The front of a shelf rack needs white marker fields, at least 100 × 20 mm, that face forward just below its lowest rail. The rail is 25 mm deep from front to back. In its flat underside, the datum, are two 2.7 mm pilot holes for 3.5 mm tapping screws, 80 mm apart on the rail's centre line. A post stands 65 mm to one side of their midpoint. A vehicle drives through below, and its highest point is 34 mm under the rail. The rack is used indoors and wiped clean. Each rack carries two fields, 100 a year in all.

The screws point up and the field has to face forward, so the part is an angle with one fold. I cut it from 1.5 mm DC01 sheet, which folds easily and takes white powder coat. The upper leg is 24 mm deep and lies under the rail, with two 4 mm holes over the pilots. The front leg is flush with the rail's front face and hangs 24 mm down. That shows enough white and stays 10 mm above the vehicle.

At 126 mm wide it clears the post by 2 mm. The two lower corners, where a hand or cloth may catch, have a 3 mm radius. The plate is small enough to tumble, which breaks all its edges before coating.

The part in CadQuery (millimetres):

```python
"""Marker plate. z = 0 lies under the rail, about the middle of its screws."""

import cadquery as cq

SKIN = 1.5
TUBE = 25
MARKER_W = 126
MARKER_H = 24
MARKER_LEG = 24
MARKER_PITCH = 80

face = -TUBE / 2
bend = 2 * SKIN  # outside radius

part = (
    cq.Workplane("YZ")
    .moveTo(face, -MARKER_H)
    .lineTo(face, -bend)
    .tangentArcPoint((face + bend, 0), relative=False)
    .lineTo(face + MARKER_LEG, 0)
    .lineTo(face + MARKER_LEG, -SKIN)
    .lineTo(face + bend, -SKIN)
    .tangentArcPoint((face + SKIN, -bend), relative=False)
    .lineTo(face + SKIN, -MARKER_H)
    .close()
    .extrude(MARKER_W / 2, both=True)
)
part = part.edges("|Y").edges("<Z").fillet(3)

holes = cq.Workplane("XY").rarray(MARKER_PITCH, 1, 2, 1).circle(4 / 2).extrude(-SKIN)

result = part.cut(holes)
```
